- Closes the front of a dry pressure tube at 100 m (1.0 MPa), and carries the flooded bow shell. Datum: the tube's end face.
- Tube: 180 mm outside; seal seat 170 H8 from 17 to 42 mm deep, mouth 171.2 mm, with a groove 172.2 mm across and 5.5 mm wide where the screw holes open, which keeps their edges off passing O-rings. Four M4 countersunk screws come in radially 11 mm deep, at 45, 135, 225 and 319 degrees, counted from port (0) over the top (90).
- Bow shell: slides over the part with a 174.2 mm bore, 22.5 mm long. Four radial M4 screws sit 12 mm ahead of the datum, 7 degrees above and below each side. A 5.4 mm wide lug in its crown sets it upright.
- Six M10 bulkhead fittings with face seals, 62 mm from the axis, and a 25 mm zinc anode on an M4 screw.
- Tray fittings begin 50 mm inside the tube; lead loops need the space before them.
- Inside pressure can reach 0.07 MPa.
- It must come out with hand tools. 20 a year.

The sea pushes this cap in with 1.0 MPa x 22,700 mm2 = 23 kN, so it needs a stiff plate and a shoulder on the tube. It is turned from 6061-T6, milled and hard anodised, with the anode's M4 hole masked: the coating insulates, and the screw is the zinc's contact with the cap.

- The plate is 15 mm thick and sees about 33 MPa at its centre, before the local rise at the anode's blind screw hole.
- The plug is 169.85 mm across and 40 mm long. Two 164.4 mm grooves take 3.5 mm cord at 20% squeeze. The plug's end enters the seat before a ring meets the screw holes.
- The four tube screws thread blind into the plate's rim, outside the seals. Inside pressure puts 400 N on each.
- The collar, 173.6 mm across with a 156 mm bore, carries the bow's screws. A 6 mm notch takes the lug.
- The hollow plug leaves room for lead loops.
- Two pairs of 3 mm slots let a screwdriver walk the cap out.

The part in CadQuery (millimetres):

```python
"""Fore cap."""

import math
import cadquery as cq

HULL_R = 90
MOUTH_L = 17
LEAD_IN = 2
CAP_SCREW_IN = 11
FORE_SCREWS = (45, 135, 225, 319)
COLLAR_D, COLLAR_L, COLLAR_BORE = 173.6, 22, 156
LAND_D, PLUG_D, PLUG_L, PLUG_BORE = 170.9, 169.85, 40, 154
WET_FACE, DRY_FACE = -5, -20
GROOVE_D = 164.4
GROOVE_W = 4.8
GROOVE_Z = (-19, -26)  # the plug's end is in its seat, and centres the cap, before a ring reaches the screw holes
PORT_R, PORT_D = 62, 10.2  # M10 bulkhead fittings
FORE_PORTS = {60: "Depth sensor", 90: "Vent plug", 120: "Thruster socket", 240: "Payload socket", 270: "Wet socket", 300: "Thruster socket"}
PRY_ANGLES, PRY_Z, PRY_W, PRY_R, PRY_CUTTER = (0, 180), (0, -9), 3, 82, 40  # a screwdriver walks the cap out, slot by slot
NOTCH_W = 6
NOTCH_L = 8
ANODE_THREAD = 7.1
SHELL_SCREW_IN, SHELL_SCREW_ANGLES = 12, (-7, 7, 173, 187)
METRIC = {2.5: (0.45, 2.9), 3: (0.5, 3.4), 4: (0.7, 4.5), 5: (0.8, 5.5), 6: (1, 6.6), 10: (1.5, PORT_D)}
CAP_THREAD = 11


def polar(r, angle):
    return r * math.cos(math.radians(angle)), r * math.sin(math.radians(angle))


def spoke(z, angle, r):
    """A place round a piece's z axis: z points outward, x along that axis."""
    return cq.Plane((*polar(r, angle), z), (0, 0, 1), (*polar(1, angle), 0))


def drill_depth(d, thread):
    return thread + 1.6 * METRIC[d][0]


def turned(*outline):
    """Revolves (radius, z) points about z."""
    return cq.Workplane("XZ").polyline(outline).close().revolve(360, (0, 0), (0, 1))


def tapped(at, d, thread):
    """The cutter for a blind tapped hole, down the place's z."""
    core = d - METRIC[d][0]
    depth = drill_depth(d, thread)
    cutter = turned((0, 1), (d / 2, 1), (d / 2, -thread), (core / 2, -thread),
                    (core / 2, -depth), (0, -depth - 0.3 * core))
    return cutter.val().moved(cq.Location(at))


def cap_plug():
    """(radius, z) of the cap's outside, from its inner end to the shoulder."""
    return [(PLUG_D / 2 - 0.7, -PLUG_L), (PLUG_D / 2, LEAD_IN - PLUG_L), (PLUG_D / 2, 1 - MOUTH_L), (LAND_D / 2, 2 - MOUTH_L), (LAND_D / 2, 0)]


def cap_collar():
    return [(COLLAR_D / 2 - 0.8, COLLAR_L), (COLLAR_D / 2, COLLAR_L - 0.8), (COLLAR_D / 2, 0)]


cap = turned((0, DRY_FACE), (PLUG_BORE / 2, DRY_FACE), (PLUG_BORE / 2, -PLUG_L), *cap_plug(), *cap_collar()[::-1],
             (COLLAR_BORE / 2, COLLAR_L), (COLLAR_BORE / 2, WET_FACE), (0, WET_FACE))

for z in GROOVE_Z:
    cap = cap.cut(cq.Workplane("XY", origin=(0, 0, z)).circle(HULL_R).circle(GROOVE_D / 2).extrude(-GROOVE_W))

cap = cap.cut(
    cq.Workplane("XY")
    .pushPoints([polar(PORT_R, a) for a in FORE_PORTS])
    .circle(PORT_D / 2)
    .extrude(-PLUG_L)
)
cap = cap.cut(tapped(cq.Plane((0, 0, WET_FACE)), 4, ANODE_THREAD))

# Slots for a screwdriver, sawn in to radius PRY_R
for z in PRY_Z:
    cap = cap.cut(
        cq.Workplane("XY", origin=(0, 0, z))
        .pushPoints([polar(PRY_R + PRY_CUTTER / 2, a) for a in PRY_ANGLES])
        .circle(PRY_CUTTER / 2)
        .extrude(PRY_W)
    )

# A round-ended notch in the collar's rim
cap = cap.cut(cq.Workplane(spoke(COLLAR_L, 90, HULL_R)).slot2D(2 * NOTCH_L, NOTCH_W).extrude(-15))

for a in FORE_SCREWS:
    cap = cap.cut(tapped(spoke(-CAP_SCREW_IN, a, LAND_D / 2), 4, CAP_THREAD))
for a in SHELL_SCREW_ANGLES:
    cap = cap.cut(cq.Workplane(spoke(SHELL_SCREW_IN, a, HULL_R)).circle(4 / 2).extrude(-15))

result = cap
```
